- The floor of a robot arm's turning turret, hung from the servo horn that turns it.
- Measured from the turning axis, x to the rear, y to the right. The arm reaches towards -x.
- Horn: two opposite arms lie on top of the floor, in any direction you choose. A 7 mm hub reaches down through it; 2.2 mm tapping screws enter the arms from below, 13 mm either side of the axis.
- Side walls, 3 mm thick, inner faces at y = ±23.5. Each has slots 3.3 mm high: 14.7 mm long at x = -14.7, and 10.3 mm long at x = 16.5.
- End walls: inner faces at x = ±23.5.
- An upright 3 mm plate, y = -5.1 to -2.1, has toes that reach down through the floor from 18 mm outward at both ends.
- 0.14 N m of tipping, 0.18 N m of torque. 1,000 a year.

The tipping moment acts in the direction of the arm, so the horn lies that way too. Its two screws are then 26 mm apart along the load and see about 0.14 / 0.026 = 5 N. Laid across, both would sit on the tipping axis with almost no lever.

The piece is laser-cut from 3 mm acrylic, with the 7.1 mm hub bore drilled so that it centres on the horn. The screws pass through 2.4 mm holes.

The body is 46.7 x 47 mm, which leaves 0.15 mm to each end wall. Tabs 14.4 and 10 mm long go right through the side walls with 0.3 mm of play. As they differ in length, the floor can't be fitted back to front. Two open notches, 3.3 mm wide, take the upright plate's toes and stop it from moving sideways.

The model, in FreeCAD:

```python
"""Turret floor."""

import FreeCAD as App
import Part
from FreeCAD import Vector

T = 3  # black extruded acrylic
GAP = 0.2  # between two pieces that swing past each other, set by their pivot screw
PLAY = 0.3  # of a tab in its slot
SPLINE_TOP = 11.6
HORN_GAP = SPLINE_TOP - T  # ears to the piece that hangs under the horn
HORN_HUB = 7
HORN_SCREW_AT = 13
HORN_FREE = 2.4
HORN_BORE = HORN_HUB + 0.1  # drilled
HALF = 23.5  # to the inside of the side and cross plates
FLOOR_TABS = [(-14.7, 14.4), (16.5, 10)]  # middle, length
TOE_X = 18  # the inner support's toes stand in the floor from here outward
CRANK_Y = -HALF - T + HORN_GAP
PUSH_ROD_Y = CRANK_Y + T + GAP
LEFT_FOREARM_Y = PUSH_ROD_Y + T + GAP
FREE_BAR_Y = LEFT_FOREARM_Y + T + GAP
SUPPORT_Y = FREE_BAR_Y + T + GAP


def holes(d, *places):
    return [Part.makeCylinder(d / 2, T, Vector(x, y, 0)) for x, y in places]


def block(x0, x1, y0, y1):
    return Part.makeBox(abs(x1 - x0), abs(y1 - y0), T, Vector(min(x0, x1), min(y0, y1), 0))


end = HALF - PLAY / 2
floor = block(-end, end, -HALF, HALF)
tabs = [block(x - length / 2, x + length / 2, -HALF - T, HALF + T) for x, length in FLOOR_TABS]
floor = floor.multiFuse(tabs).removeSplitter()

cuts = []
for way in (-1, 1):
    cuts.append(block(way * (TOE_X - PLAY / 2), way * HALF, SUPPORT_Y - PLAY / 2, SUPPORT_Y + T + PLAY / 2))
cuts += holes(HORN_BORE, (0, 0))
# The horn lies along the arm, so that its screws take the arm's weight on a long lever
cuts += holes(HORN_FREE, (-HORN_SCREW_AT, 0), (HORN_SCREW_AT, 0))
floor = floor.cut(cuts)

result = floor
Part.show(result)
```
